A packaging machine stands on a welded frame. This member joins a front post to the rear post behind it, at several heights.

- Posts: 60 mm square, upright, with facing sides 708 mm apart. Measure from the front post's face.
- Flat panels lie against the outer sides of some posts, so nothing may stand out past the posts' 60 mm width.
- At the worst place, a 60 mm square beam under the presses ends against the inner side, centred 514 mm from the front post. It brings 1.5 kN downward.
- Cable trays, a hose hanger and a docking boss are welded to some of them.
- The whole frame is welded and then stove-coated. It stands indoors, dry.
- 440 a year.

The rail is a beam between two posts that must take welds on every side, so I use S235 square tube, sawn square to 708 mm.

With 1.5 kN at 514 mm, the bending moment is 1,500 x 514 x 194 / 708 = 211 N m. A 60 x 60 x 3 tube has a section modulus of about 11.7 cm³, which gives 18 MPa. Strength would allow a smaller tube. But 60 mm matches the posts, so the panels lie flat and the incoming beam lands on a face of its own height. The 3 mm wall takes a fillet weld without burning through.

Both ends are closed by the posts once welded. A 4 mm hole in the middle of the underside lets the hot air out during welding and stoving. There it faces down and collects no dirt. No other machining is needed.

The model, in OpenSCAD:

```openscad
// Cross rail.

$fn = 96;

DEPTH = 900;
// EN 10219 frame tube, vented for welding
TUBE = 60;
TUBE_WALL = 3;
TUBE_R = 6;
VENT_D = 4;
FRAME_FRONT = 36;
FRAME_BACK = DEPTH - FRAME_FRONT;
POST_Y = [FRAME_FRONT + TUBE / 2, FRAME_BACK - TUBE / 2];
eps = 0.01;

function extent(span) = span[1] - span[0];

module rounded_square(side, r) {
    offset(r = r) square(side - 2 * r, center = true);
}

// A square tube along y from the origin, with a vent in the middle of its bottom wall.
module square_tube(length, side = TUBE, wall = TUBE_WALL, r = TUBE_R) {
    difference() {
        rotate([-90, 0, 0])
            linear_extrude(height = length)
                difference() {
                    rounded_square(side, r);
                    rounded_square(side - 2 * wall, r - wall);
                }
        translate([0, length / 2, -side / 2 - eps])
            cylinder(d = VENT_D, h = wall + 2 * eps);
    }
}

square_tube(extent(POST_Y) - TUBE);
```
